Each refuse grab carries its ratings and serial number on the outside of its steel drum, where fitters can read them for years.

- The drum's outside radius is 420 mm.
- Four holes for 4 mm drive studs are ready in the drum, 9.0° to each side of the sign's centre and 46 mm above and below it.
- Welded ribs leave about 250 mm free round the drum, and 300 mm in height.
- The sign must lie close to the drum, so that refuse can't catch an edge.
- Wet, corrosive air, and washing with a hose. No load.
- Two on each grab, 60 a year.

A flat sign on a drum of 420 mm radius would stand off at its edges and catch refuse. This one is rolled to the drum's own radius and lies on it all over.

Aluminium 5052-H32, 1.52 mm thick, rolls easily and doesn't rust where its paint is scratched. The blank is 150 × 110 mm, well inside the free space. That puts the four stud holes 9 mm from its edges, close enough to hold the corners down. The holes are 4.5 mm for 4 mm studs, which allows for small errors between rolled plate and drilled drum.

Laser cutting makes outline and holes together while the plate is flat. Tumbling takes off the sharp edges before painting.

The model, in OpenSCAD:

```openscad
// Data plate.

$fn = 96;

DRUM_R = 420;
LABEL_W = 150;
LABEL_H = 110;
LABEL_T = 1.52;
LABEL_EDGE = 9;
STUD_D = 4;
STUD_ANGLE = (LABEL_W / 2 - LABEL_EDGE) / (DRUM_R + LABEL_T / 2) * 180 / PI;
LABEL_STUDS = [for (a = [-1, 1], b = [-1, 1]) [a * STUD_ANGLE, b * (LABEL_H / 2 - LABEL_EDGE)]];

sweep_angle = LABEL_W / (DRUM_R + LABEL_T / 2) * 180 / PI;

module plate() {
    rotate([0, 0, -sweep_angle / 2])
        rotate_extrude(angle = sweep_angle, $fn = 1440)
            translate([DRUM_R, -LABEL_H / 2])
                square([LABEL_T, LABEL_H]);
}

module stud_hole() {
    translate([DRUM_R - 2, 0, 0])
        rotate([0, 90, 0])
            cylinder(d = STUD_D + 0.5, h = 5);
}

difference() {
    plate();
    for (stud = LABEL_STUDS)
        rotate([0, 0, stud[0]])
            translate([0, 0, stud[1]])
                stud_hole();
}
```
